- Keeps the inner rings of two ball bearings apart on the output journal of a small gear actuator.
- Inner rings: bore 50, outside 55.1 mm. Their facing sides are 3.2 mm apart, from z = 0 to 3.2.
- Journal: 49.8 mm, with twelve ribs that reach 50.08 mm; coated with epoxy when the bearings go on.
- Four fixed screws reach in between the bearings' outer rings, to 29.5 mm from the axis. This part turns inside them and must not touch.
- Axial load: 100 N when the output is pushed inward.
- Air up to 30 °C, and warmed to 50 °C for assembly.
- 50 a year, as cheap as possible.

The neighbours set the 3.2 mm length, and the rest is a plain ring. It is printed flat in ABS, filled solid so that it doesn't give under load.

The bore is 50.4 mm, 0.16 mm a side clear of the journal's ribs, so the bearings do the centring and the spacer can't jam on the way. Chamfers of 0.3 mm at both ends of the bore lead it on.

The outside is 54 mm, just inside the inner rings' 55.1. It therefore bears on nothing that stands still, and passes 2.5 mm inside the fixed screws.

Between chamfer and outside, 247 mm² of face is left. A push of 100 N presses on it with 0.4 MPa, which is little for ABS.

The part in CadQuery (millimetres):

```python
"""Bearing spacer."""

import cadquery as cq

KEEPER_PLAY = 0.1  # between the four fixed screws and each bearing's outer ring
EDGE_BREAK = 0.3
M3 = 3
SPACER_RING_BORE, SPACER_RING_D = 50.4, 54  # between the inner rings
BEARING_GAP = M3 + 2 * KEEPER_PLAY  # the fixed screws, M3, reach in here

spacer = (
    cq.Workplane("XY")
    .circle(SPACER_RING_D / 2)
    .circle(SPACER_RING_BORE / 2)
    .extrude(BEARING_GAP)
    .edges("%CIRCLE")
    .edges(cq.selectors.RadiusNthSelector(0))
    .chamfer(EDGE_BREAK)
)

result = spacer
```
